Each end of a balancing machine's universal shaft needs this part, which joins a flange to a universal-joint cross; with two in a machine, 120 are made a year. The mating flange follows ISO 7646, size 100: a spigot of 56.98 mm, 2 mm high, and six 8.4 mm holes on an 84 mm circle, with 12 mm under the screw heads; the cross's centre lies 62 mm from that face, its bare trunnions measure 69.5 mm end to end, its four needle cups are 24 mm in diameter and 74.5 mm over their ends, and the other fork's ears stand 52 mm apart and reach 17 mm past the centre. It carries 386 N m at the peak and turns at up to 1,500 r/min, the joint bends by 10 degrees at standstill, and any end play of the cross would be read as unbalance.

Play and torque decide this fork. I turn it from 42CrMo4, mill the ears and bore both cup seats in line, so that the cross lies square to the flange.

The seats are 23.97 mm for a press fit. Behind each cup is a 25.2 mm groove for a circlip, chosen by thickness until the cross has no end play. The groove is 1.4 mm wide and starts 0.2 mm inside the cup's nominal end, which serves crosses down to 74.1 mm. Were it 1.2 mm wide and level with that end, a cross that measures under 74.5 mm over its cups would need a circlip too thick to enter, and would keep its play. The other fork holds the cross's other two cups, so I ask its designer to widen its grooves inward to 1.4 mm too. The ears stand 52 mm apart: a bare cross can be tilted in with one trunnion pushed through its eye, and the cups follow from outside. At 34 mm wide, the fork still clears the other one's ears by over 5 mm when the joint is bent.

With the needles' load 56 mm apart, the peak torque puts 386 / 0.056 = 6.9 kN on each ear. It acts 23 mm above the throat, where the 15 x 34 mm section sees 159,000 / 2,890 = 55 N/mm². The base below bears more: the ears stand outside the 50 mm neck, so the same force, 29.5 mm above the middle of the 13 mm thick base, twists its 13 x 34 mm section with 203,000 / 1,490 = 136 N/mm² of shear, equal to 236 N/mm² in tension. Quenched and tempered 42CrMo4 yields at about 650 N/mm², so it holds.

The flange is 10 mm thick and tapped M8 right through, and its 57 mm recess, 2.5 mm deep, centres it on the spigot.

CAD program (CadQuery, mm):

```python
"""Flange yoke."""

import cadquery as cq

FLANGE_D = 100
FLANGE_SPIGOT = 57
FLANGE_CIRCLE = 84
YOKE_L = 62
YOKE_BASE = 36
YOKE_THROAT = 23
EAR_R, EAR_IN, EAR_OUT, CUP_OUT = 17, 26, 41, 74.5 / 2  # the ears stand wide enough for the bare cross to be tilted in
CUP_SEAT = 23.97
CUP_GROOVE = (25.2, 1.4)
CUP_SHORT = 0.2  # the grooves start so far inside the cups' nominal ends, for crosses down to 74.1 over their cups
YOKE_NECK = 50
YOKE_FLANGE = 10
YOKE_CORNERS = (4, 9)


def yoke_fork(centre, corner):
    """Two ears on the x axis about a cross at z = centre; their base lies below."""
    base = centre - YOKE_BASE
    window = (
        cq.Workplane("XY")
        .box(2 * EAR_IN, 3 * EAR_R, YOKE_THROAT + YOKE_BASE)
        .edges("|Y")
        .fillet(corner)
        .translate((0, 0, centre + (YOKE_BASE - YOKE_THROAT) / 2))
    )
    seat = cq.Workplane("YZ", origin=(0, 0, centre)).circle(CUP_SEAT / 2).extrude(EAR_OUT, both=True)
    groove = cq.Workplane("YZ", origin=(CUP_OUT - CUP_SHORT, 0, centre)).circle(CUP_GROOVE[0] / 2).extrude(CUP_GROOVE[1])
    return (
        cq.Workplane("YZ")
        .moveTo(-EAR_R, base)
        .lineTo(EAR_R, base)
        .lineTo(EAR_R, centre)
        .threePointArc((0, centre + EAR_R), (-EAR_R, centre))
        .close()
        .extrude(EAR_OUT, both=True)
        .cut(window)
        .cut(seat)
        .cut(groove)
        .cut(groove.mirror("YZ"))
    )


fork = yoke_fork(YOKE_L, YOKE_CORNERS[0])
yoke = (
    cq.Workplane("XY")
    .circle(FLANGE_D / 2)
    .extrude(YOKE_FLANGE)
    .faces("<Z")
    .workplane()
    .hole(FLANGE_SPIGOT, 2.5)
    .faces("<Z or >Z")
    .edges()
    .chamfer(0.5)
    .faces(">Z")
    .workplane()
    .polarArray(FLANGE_CIRCLE / 2, 30, 360, 6)
    .hole(8)
    .faces(">Z")
    .workplane()
    .circle(YOKE_NECK / 2)
    .extrude(YOKE_L - YOKE_BASE - YOKE_FLANGE)
    .union(fork)
)

result = yoke
```
